- Sits on each end of a motor's stator core, insulates the coils from it and keeps their ends in place.
- Datum: the core's end face, z = 0, z away from the core.
- Core: 12 teeth, 15 mm wide, the first at 0°; slots from 44.8 to 61 mm from the axis. Four 3 mm holes at radius 65.5, at 30°, 150°, 210° and 330°.
- Each tooth is wound in place with 32 turns of two 0.85 mm wires, under tension, for 380 V. The bare tooth tips lie inside radius 45; keep the first turn at least 2 mm outside them.
- Around it: housing bore 138 mm; from z = 9, a shield's ring with a 134 mm bore.
- Winding up to 130 °C, then varnish and bake.
- Two a motor, 12,000 a year.

Wire tension at 130 °C would make many plastics creep, so this is moulded in PPS with 40% glass. Everything but the pegs rises from the face that lies on the core, and the mould parts there.

A saddle 4 mm high covers each tooth end. Its edges have a 1.5 mm radius so that the wire bends without cutting its enamel. At the inner end a guard 2 mm thick and 9 mm high starts at radius 45.2, which puts the first turn at 47.2, more than 2 mm outside the bare tips. At the outer end a common collar, 12 mm high, stops the coils spreading toward the housing. It stays about 2.8 mm inside the shield's ring.

The base ring is 136 mm across and passes the 138 mm bore. Four tapered pegs, at most 2.6 mm thick, drop into the 3 mm holes and set the angle before winding.

The model, in CadQuery:

```python
"""End insulator. A ring with a saddle over each tooth; collar and guards keep the coil ends in place."""

from math import cos, radians, sin, tan
import cadquery as cq

SLOTS = 12
TOOTH_W = 15
PEG_CIRCLE = 65.5
PEG_D = 3
PEG_H = 3
CREEPAGE = 2.5
SADDLE_R, INSULATOR_D, INSULATOR_T, COLLAR_BORE, COLLAR_T, COLLAR_H, GUARD_IN, GUARD_H = 1.5, 136, 2.5, 124, 2, 12, 45.2, 9
SADDLE_T = CREEPAGE + SADDLE_R


def polar(r, angle):
    return r * cos(radians(angle)), r * sin(radians(angle))


def lean(height, angle):
    """How far a drafted wall of that height leans."""
    return height * tan(radians(angle))


PEGS = [polar(PEG_CIRCLE, angle) for angle in (30, 150, 210, 330)]

r = COLLAR_BORE / 2
saddle = (
    cq.Workplane("XY")
    .box(r + 1 - GUARD_IN, TOOTH_W, SADDLE_T, centered=(False, True, False))
    .edges("|X and >Z")
    .fillet(SADDLE_R)
    .translate((GUARD_IN, 0, 0))
)
guard = (
    cq.Workplane("XY")
    .moveTo(GUARD_IN + COLLAR_T / 2, 0)
    .rect(COLLAR_T, TOOTH_W)
    .extrude(GUARD_H, taper=1)
)
finger = saddle.union(guard)

collar_lean = lean(COLLAR_H, 1)
collar_foot = (r + COLLAR_T + collar_lean, INSULATOR_T)
section = (
    cq.Sketch()
    .polygon([
        (r, 0),
        (INSULATOR_D / 2, 0),
        (INSULATOR_D / 2 - 0.1, INSULATOR_T),
        collar_foot,
        (r + COLLAR_T, COLLAR_H),
        (r + collar_lean, COLLAR_H),
        (r, 0),
    ])
    .vertices(cq.selectors.NearestToPointSelector((*collar_foot, 0)))
    .fillet(0.8)
    .reset()
)
insulator = cq.Workplane("XZ").placeSketch(section).revolve(360, (0, 0, 0), (0, 1, 0))
for i in range(SLOTS):
    insulator = insulator.union(finger.rotate((0, 0, 0), (0, 0, 1), i * 360 / SLOTS))

peg = cq.Solid.makeCone(PEG_D / 2 - 0.3, PEG_D / 2 - 0.2, PEG_H, pnt=cq.Vector(0, 0, -PEG_H))
pegs = cq.Workplane("XY").pushPoints(PEGS).eachpoint(lambda loc: peg.moved(loc), combine=True)

result = insulator.union(pegs)
```
